This cover protects a motor amplifier on the outer side of a robot's track module, where it scrapes along walls and rubble. The amplifier, 136 × 80 mm and 44 mm high, is centred on an 8 mm aluminium plate, and its cables, in a bundle under 20 mm across, leave along the plate at both ends, into neighbouring covers that stand 184 mm apart. The plate is whole to 66 mm either side of the centre line and can be drilled and tapped there, nothing may stand more than 80 mm off it, and six covers are needed a year.

Scraping along rubble settles the material: a metal shell dents where a plastic one would crack. Six a year do not pay for a casting pattern, so it is milled from a 6061 block.

The box is 180 mm long, which leaves 2 mm to each neighbour, 128 mm wide and 54 mm high. Inside it is 50 mm high, 6 mm clear of the amplifier. End walls are 3 mm and side walls 5 mm. The cavity is cut as two overlapping rectangles, which leaves solid metal in the four corners. Long M4 screws pass down there into the plate, with their heads sunk 6 mm out of harm's way. Their 8.2 mm counterbores settle the width: with 3 mm side walls the box would be 124 mm wide and leave only 0.9 mm of metal between counterbore and side face, which a knock can fold in over the screw. At 128 mm there is 2.9 mm, and the box still ends 2 mm inside the whole part of the plate.

A notch 24 mm wide and 22 mm high in each end lets the cables through along the plate. The roof is 4 mm thick, with four shallow panels milled to 2 mm to save mass; the ribs between them take the knocks.

The open joints at the notches keep out stones but not water, so the amplifier itself must be sealed.

CAD program (build123d, mm):

```python
"""Amplifier box."""

import math
from build123d import *

def grid(xs, ys):
    return [(x, y) for x in xs for y in ys]


def both(*sizes):
    return [sign * size for size in sizes for sign in (-1, 1)]


CLEAR = {3: 3.4, 4: 4.5, 5: 5.5, 6: 6.6, 8: 9, 10: 11}
SINK_D = {3: 6.5, 4: 8.2, 5: 9.8, 6: 11, 8: 14.5, 10: 17.5}
BOX_HALF = 64  # leaves 2.9 outside the screw heads' counterbores
BOX_HOLES = grid(both(70), both(57))


def corner_edges(points, radii, closed):
    """Lines through points, with an arc at each one that has a radius."""
    ends, edges = [], []
    for k, (point, radius) in enumerate(zip(points, radii)):
        if not radius:
            ends.append((point, None, point))
            continue
        back, on = (points[k - 1] - point).normalized(), (points[(k + 1) % len(points)] - point).normalized()
        half = math.radians(back.get_angle(on)) / 2
        middle = point + (back + on).normalized() * (radius / math.sin(half) - radius)
        ends.append((point + back * (radius / math.tan(half)), middle, point + on * (radius / math.tan(half))))
    for k, (first, middle, last) in enumerate(ends):
        if middle is not None:
            edges.append(Edge.make_three_point_arc(first, middle, last))
        following = ends[(k + 1) % len(ends)][0]
        if (closed or k + 1 < len(ends)) and (following - last).length > 1e-6:
            edges.append(Edge.make_line(last, following))
    return edges


def outline(*corners):
    """A face through corners (x, y) or (x, y, radius)."""
    if sum(a[0] * b[1] - a[1] * b[0] for a, b in zip(corners, corners[1:] + corners[:1])) < 0:
        corners = corners[::-1]
    return Face(Wire(corner_edges([Vector(*c[:2]) for c in corners], [c[2] if len(c) > 2 else 0 for c in corners], True)))


def oblong(x0, x1, y0, y1, radius=0):
    return outline((x0, y0, radius), (x1, y0, radius), (x1, y1, radius), (x0, y1, radius))


def disc(d, at=(0, 0)):
    return Face(Wire.make_circle(d / 2, Plane(origin=(*at, 0))))


def pad(faces, z0, z1, plane=Plane.XY, mode=Mode.ADD):
    """Extrudes faces from z0 to z1 above the plane."""
    faces = faces if isinstance(faces, list) else [faces]
    extrude([face.moved(plane.offset(z0).location) for face in faces], amount=z1 - z0, dir=plane.z_dir, mode=mode)


def pocket(faces, z0, z1, plane=Plane.XY):
    pad(faces, z0, z1, plane, Mode.SUBTRACT)


def holes(points, d, z0, z1, plane=Plane.XY):
    pocket([disc(d, point) for point in points], z0, z1, plane)


def counterbored(points, size, back, mouth, deep=None):
    holes(points, CLEAR[size], back, mouth)
    holes(points, SINK_D[size], mouth, mouth + math.copysign(deep or size + 0.5, back - mouth))


with BuildPart() as box:
    pad(oblong(-90, 90, -BOX_HALF, BOX_HALF, 4), 0, 54)
    pocket([oblong(-87, 87, -52, 52, 10), oblong(-64, 64, -59, 59, 10)], 0, 50)
    pocket(oblong(-95, 95, -12, 12), 0, 22)  # cable way
    pocket([oblong(x - 40, x + 40, y - 24, y + 24, 6) for x, y in grid(both(43), both(27))], 52, 54)
    counterbored(BOX_HOLES, 4, 0, 54, 6)

result = box.part
```
